- A label applicator's swing unit stands on a foot that is bolted to an upright plate. This part keeps the foot level while the user slides it sideways.
- Datum: one hole in the plate's upright row of M5 threads, 10 mm apart. The plate is 6 mm thick.
- The foot's two M5 screws go into the next holes, 10 mm above and below the datum, and pass through this part.
- The foot has a level groove, 30.06 mm high and 4.5 mm deep, and slides 3 mm each way. Below the groove it is only 36 mm wide: at mid-slide, seen from the front, from 16.5 mm left of the datum to 19.5 mm right of it.
- The guide must stay on the plate when the foot's screws are taken out, and move to other holes in the row.
- Load: up to 2 N m turning the foot in the plate's plane.
- 200 a year.

The foot must slide without tipping, so this is a plain key for its groove: a block 42 x 30 x 4.5 mm, milled from 6061-T6 and anodised.

The groove's lower side laps the guide by at least 13.5 + 21 = 34.5 mm, with the foot slid fully right. With 0.06 mm of play over that length, the foot can tip on the guide by only 0.06/34.5, or 0.10°. If the guide alone took the 2 N m, the ends of that lap would press with about 2000/34.5 = 58 N, little for aluminium.

The middle hole takes a countersunk M5 screw that holds the guide to the plate. Its head must be sunk, because the foot's groove lies flat over it.

One screw can't keep the guide level. So the two holes for the foot's screws, 20 mm apart, are only 5.1 mm: those screws pass closely and square the guide to the row. The foot covers the middle screw, so they are first turned in a few turns without the foot, while the middle screw is tightened, and then taken out again. An M5 screw may measure only 4.83 mm over its thread, so the guide can still stand (5.1 - 4.83)/20, or about 0.8°, off level; set its long edge with a square from the plate's side before the middle screw is tightened. The middle hole is 5.5 mm, but the countersunk head centres the guide all the same. The play in the two close holes must therefore take up any error in pitch: 0.06 mm each way with the thickest screws, enough for holes milled in one clamping. The hole pattern is symmetrical, so the part fits either way up.

CAD program (build123d, mm):

```python
"""Foot guide. Its own screw holds it on the base plate; the foot's two screws pass closely through it and hold it within 0.8 degrees of level, and a square sets it true."""

from build123d import *

UP = (Align.CENTER, Align.CENTER, Align.MIN)
DOWN = (Align.CENTER, Align.CENTER, Align.MAX)
PX = (1, 0, 0)
PY = (0, 1, 0)
PZ = (0, 0, 1)
CLEAR = {2: 2.4, 3: 3.4, 4: 4.5, 5: 5.5}
COUNTERSINK = {3: 6.8, 4: 9, 5: 11.3}
FOOT_SCREW_Z = (135, 115)
RAIL_L, RAIL_H, RAIL_T, RAIL_HOLE = 42, 30, 4.5, 5.1  # the foot slides level on this guide, which moves along the row of holes with it
RAIL_Z = sum(FOOT_SCREW_Z) / 2


def at(point, z=PZ, x=None):
    """A place whose z axis points along z."""
    return Location(Plane(point, x_dir=x or (PY if abs(z[0]) > 0.9 else PX), z_dir=z))


def holes(places, d, depth, sink=None, bore=None):
    """Feature: holes that go down from each place, with a countersink's diameter or a counterbore's diameter and depth."""
    with Locations(*places):
        Cylinder(d / 2, depth, align=DOWN, mode=Mode.SUBTRACT)
        if sink:
            Cone(d / 2, sink / 2, (sink - d) / 2, align=DOWN, mode=Mode.SUBTRACT)
        if bore:
            Cylinder(bore[0] / 2, bore[1], align=DOWN, mode=Mode.SUBTRACT)


def on(points, z, way=PZ):
    """Places on a face at height z."""
    return [at((x, y, z), way) for x, y in points]


with BuildPart() as guide:
    Box(RAIL_L, RAIL_H, RAIL_T, align=UP)
    holes(on([(0, z - RAIL_Z) for z in FOOT_SCREW_Z], RAIL_T), RAIL_HOLE, RAIL_T)
    holes(on([(0, 0)], RAIL_T), CLEAR[5], RAIL_T, sink=COUNTERSINK[5])

result = guide.part
```
